The front crossbeam of a heavy quadcopter is a milled 6061 channel, open to the front. We need a part that closes it, so that it bears 380 N m of twist.

Datum: the beam's middle, at mid-height.
- The flanges are 5 mm thick and 60 mm apart inside. The web is 5 mm thick, and its rear face lies 30 mm behind the ribs' front faces.
- Ribs stand at 114 to 126 mm on both sides. Each has a notch at mid-height, 34 mm high, through which the leads run on outboard. 7 mm ahead of the ribs are free.
- Up to 103 mm from the middle, the flanges end 5 mm ahead of the ribs' front faces. Farther out they widen forward.
- Four bundles of leads, each 14 x 10 mm, come through at 24 and 72 mm on both sides, and one 3.6 mm lead at 48 mm on the left. All lie 4 mm above mid-height. They are held just ahead of the beam and turn outboard behind this part.

The beam is anodised afterwards and works in spray. We build 300 a year.

An open channel would see about 350 MPa under 380 N m. A closed box, 65 x 30 mm at mid-wall, sees 380,000 / (2 x 65 x 30 x 5) = 19 MPa. So the part is a flat 5 mm plate, welded to both flanges along its whole length, and to the ribs above and below their notches.

It is 6061 like the beam, so that it welds and anodises with it. Laser cutting gives the whole shape.

- 240 mm of length puts each end on the middle of a rib.
- 59.7 mm of height leaves 0.15 mm at each flange for fitting.
- 5 mm of thickness brings it flush with the flanges, up to where they widen.
- Four 22 mm holes and one of 12 mm pass the leads. They sit 3 mm outboard of the leads' entry points, toward the side to which the leads turn.

Across a 22 mm hole the shear rises to about 31 MPa, and at least 7 mm remains between the holes. Along the row it is higher. On the left, the holes leave only 14 of the 48 mm between the middles of the two large ones: 380,000 / (2 x 65 x 30) x 48 / (14 x 5) = 67 MPa. 6061-T6 yields in shear at about 160 MPa, but at only about 65 MPa where welding has softened it. The plate must cool between weld runs, and even then TIG welding softens it up to about 30 mm from a weld. The row lies 26 mm from the nearer one, so the plate as drawn has no reserve there at 380 N m. It must become 6 mm thick, which brings the 67 MPa down to 56 MPa. It then stands 1 mm ahead of the flanges, within the 7 mm that are free.

CAD program (CadQuery, mm):

```python
"""Front plate. The origin lies midway along the beam and at mid-height, 8 mm ahead of the ribs' front faces; x points left, y aft."""

import math
import cadquery as cq

PITCH, FRAME_Z = 7.5, 503
BEAM_Z = 90  # a crossbeam from the frame's middle
BEAM_HALF = 35
BEAM_FRONT = 3
FLANGE = 5
PLATE_HALF = 120
BOX_PLATE = 5
WELD_GAP = 0.15
LEAD_WAY, PUMP_LEAD_WAY, LEAD_DRIFT = 22, 12, 3  # the nose's grommets hold the leads clear of these holes in the front plate, which are set off toward the side that they turn to
TUB = ((122, -420), (122, -274), (105, -239))
NOSE_GROMMETS = (24, 72)
NOSE_GROMMET_Z = 566
PUMP_GROMMET_X = 48
SIDES = (-1, 1)

PLATE_BACK = BEAM_FRONT + BOX_PLATE
TILT = math.radians(PITCH)
LEAD_Z = round((NOSE_GROMMET_Z - FRAME_Z) * math.cos(TILT) - TUB[-1][1] * math.sin(TILT) - BEAM_Z)

# It lies on the ribs, flush between the flanges, and is TIG-welded to both. The welds are dressed.
result = (
    cq.Workplane("XZ")
    .workplane(offset=-PLATE_BACK)
    .rect(2 * PLATE_HALF, 2 * (BEAM_HALF - FLANGE - WELD_GAP))
    .extrude(BOX_PLATE)
    .edges("|Y")
    .fillet(1)
    .faces("<Y")
    .workplane(origin=(0, 0, 0))
    .pushPoints([(s * (x + LEAD_DRIFT), LEAD_Z) for x in NOSE_GROMMETS for s in SIDES])
    .hole(LEAD_WAY)
    .pushPoints([(PUMP_GROMMET_X + LEAD_DRIFT, LEAD_Z)])
    .hole(PUMP_LEAD_WAY)
)
```
